The elbow joint of a robot arm ends in an opening over its driver board. Design the disc that closes it. People work beside the arm, so the outside should be smooth and show no marks from manufacture.

Heights are from the housing's end face. A separate trim ring surrounds the disc: its bore is Ø98 and its top is at 5 mm. From 2.6 mm down the ring is rebated to Ø101, so that it can hold the disc down. Four screws at 45°, 135° and so on pull the ring onto the housing. Below lies a foam gasket with a Ø95 bore, which is pressed to 1.2 mm. Midway between the screws, round notches widen that bore to Ø102. The housing's opening is Ø110, so its end face backs the foam only outside that, and on a Ø10 boss round each screw, on a Ø108 circle.

Protection is IP54. The disc comes off with the ring for service. 1,000 a year.

The ring's rebate suggests the shape: a disc with a thin flange that reaches under the ring. PC-ABS is moulded in a plain two-plate mould, since every face can be drafted and nothing undercuts.

The disc is 2.6 mm thick and flush with the ring at 5 mm. Its edge reaches down to 1.2 mm, where a flat face from Ø93.9 to Ø100.9 covers the gasket's inner edge between its notches. The flange is 1.4 mm thick and stands out 1.5 mm, 0.05 mm clear of the rebate. The disc is bonded to the ring, so the two come off as one. The bond must run all round: the foam under the flange hangs free but for the four bosses, so the bond alone seals the disc to the ring and keeps a push from driving it inward. Round the disc's edge it has about 740 mm² in shear, and a push of 250 N puts only 0.34 MPa on that.

The gate must not show. It sits on a flat cut 0.8 mm into the flange, which the ring covers, so a small vestige stays inside the flange's circle. The flat is midway between two screws, away from where the ring is pulled down.

The part in FreeCAD (millimetres):

```python
"""Elbow cap."""

import FreeCAD as App
import Part
from FreeCAD import Vector

BOND = 0.1
LEAD = 0.5  # lead-in chamfer
CAP_SKIRT, CAP_FLANGE = 2, 1.5
GATE_FLAT = 0.8  # a cap is gated on a flat of its flange, which is set midway between two screws


class Drive:
    """One size of joint. z runs from the turning seam to the cap, x along the housing's neck."""

    def __init__(self, cap_d, ring_height, cap_wall, gasket_seat, cap_step):
        self.cap_d, self.ring_height, self.cap_wall = cap_d, ring_height, cap_wall
        self.gasket_seat, self.cap_step = gasket_seat, cap_step


ELBOW = Drive(cap_d=98, ring_height=5, cap_wall=2.6, gasket_seat=1.2, cap_step=2.6)


def outline(*corners):
    """Points of a turned section from its corners (diameter, z) or (diameter, z, chamfer)."""
    spots, points = [Vector(c[0] / 2, 0, c[1]) for c in corners], []
    for k, corner in enumerate(corners):
        neighbours = (spots[k - 1], spots[(k + 1) % len(spots)])
        points += [spots[k] + (n - spots[k]).normalize() * corner[2] for n in neighbours] if len(corner) > 2 else [spots[k]]
    return points


def turned(points):
    """Revolves a section about the z axis."""
    section = Part.Face(Part.makePolygon(points + [points[0]]))
    return section.revolve(Vector(0, 0, 0), Vector(0, 0, 1), 360)


s = ELBOW

d, under = s.cap_d - BOND, s.ring_height - s.cap_wall
piece = turned(outline((0, under), (d - 2 * CAP_SKIRT - 0.2, under, LEAD), (d - 2 * CAP_SKIRT, s.gasket_seat), (d + 2 * CAP_FLANGE, s.gasket_seat),
                       (d + 2 * CAP_FLANGE - 0.1, s.cap_step), (d, s.cap_step), (d - 0.1, s.ring_height), (0, s.ring_height)))
flat_at = Vector(0, d / 2 + CAP_FLANGE - GATE_FLAT, s.gasket_seat)
flat = Part.makeBox(d, 10, 20, flat_at - Vector(d / 2, 0, 10))
flat.rotate(flat_at, Vector(1, 0, 0), 2)  # with 2 degrees of draft

result = piece.cut(flat)
Part.show(result)
```
